The nodding axis of a small robot's neck comes out at one side, and this part carries the whole head from it. Measure from the nodding axis and the motor's output face.
- Output face: a 5.96 mm pilot, 2 mm high, and four M2 threads on a 14 mm circle, at 45 degrees to the vertical.
- The head's shelf is horizontal, its underside 27.75 mm above the axis. It has two M2.5 threads, 9.5 mm out from the output face, 7 mm ahead of the axis and 7 mm behind.
- Peak torque 3.7 N m.
- Room outward from the face: 15 mm, to the edge of the head's opening.
- The shelf's screws are driven from below with the head already closed above.
- 200 a year.

The output face is upright and the shelf level, so the natural shape is an angle: a 4 mm plate on the motor and a 4 mm foot under the shelf.

I mill it in one piece from 6061-T6. A bent sheet would need a radius in the corner, where the foot's screws leave little room, and its angle would set how level the eyes are.

The plate is 24 mm wide and round below the axis. At 3.7 N m it is bent on edge with about 10 MPa. A reamed 6 mm bore sits on the pilot, and four countersunk M2 screws keep the outside flat. The foot runs 13 mm out from the output face, inside the 15 mm allowed, and has two plain 2.7 mm holes. Taken between the screws alone, the torque pulls one with 3.7 / 0.014 = 264 N, which an M2.5 bears easily.

The part in FreeCAD (millimetres):

```python
"""Head bracket. On the pitch output; its y is up, and its foot carries the head's shelf."""

import math
import FreeCAD as App
import Part
from FreeCAD import Vector

NECK_PITCH_Z = 593
CLEAR = {1.6: 1.8, 2: 2.2, 2.5: 2.7, 3: 3.2}  # close clearance holes
SUNK_HEAD = {2: 4.48, 2.5: 5.6, 3: 6.72}
LEAD_IN = 0.3
PROUD = 1.5
NECK = dict(length=34, screw=2, bolts=4, circle=7, pilot=6)
NECK["face"] = NECK["length"] + PROUD
NECK["output"] = [(NECK["circle"] * math.cos(t), NECK["circle"] * math.sin(t)) for t in ((k + 0.5) * math.tau / NECK["bolts"] for k in range(NECK["bolts"]))]
CHEEK = 4
NECK_FACE_X = NECK["face"] - NECK["length"] / 2
SHELF_Z = 620.75
HEAD_BRACKET_SCREWS = [(28, -7), (28, 7)]


def sunk_holes(z, spots, d, depth):
    """Countersunk holes, down from z."""
    down = Vector(0, 0, -1)
    hole_r, head_r = CLEAR[d] / 2, SUNK_HEAD[d] / 2
    holes = []
    for x, y in spots:
        holes.append(Part.makeCylinder(hole_r, depth, Vector(x, y, z), down))
        holes.append(Part.makeCone(head_r, hole_r, head_r - hole_r, Vector(x, y, z), down))
    return holes


def output_seat(u, t):
    """The pilot's bore and the countersunk holes for a module's output."""
    pilot_r = u["pilot"] / 2
    bore = [Part.makeCylinder(pilot_r, t), Part.makeCone(pilot_r + LEAD_IN, pilot_r, LEAD_IN)]
    return bore + sunk_holes(t, u["output"], u["screw"], t)


r, high, foot = 12, SHELF_Z - NECK_PITCH_Z, HEAD_BRACKET_SCREWS[0][0] - NECK_FACE_X

outline = Part.Wire([
    Part.Arc(Vector(-r, 0, 0), Vector(0, -r, 0), Vector(r, 0, 0)).toShape(),
    Part.LineSegment(Vector(r, 0, 0), Vector(r, high, 0)).toShape(),
    Part.LineSegment(Vector(r, high, 0), Vector(-r, high, 0)).toShape(),
    Part.LineSegment(Vector(-r, high, 0), Vector(-r, 0, 0)).toShape(),
])
bracket = Part.Face(outline).extrude(Vector(0, 0, CHEEK))
shelf_foot = Part.makeBox(2 * r, CHEEK, foot + 3.5, Vector(-r, high - CHEEK, 0))
bracket = bracket.fuse(shelf_foot).removeSplitter()

for tool in output_seat(NECK, CHEEK):
    bracket = bracket.cut(tool)
for _, y in HEAD_BRACKET_SCREWS:
    bracket = bracket.cut(Part.makeCylinder(CLEAR[2.5] / 2, CHEEK, Vector(y, high, foot), Vector(0, -1, 0)))

result = bracket
Part.show(result)
```
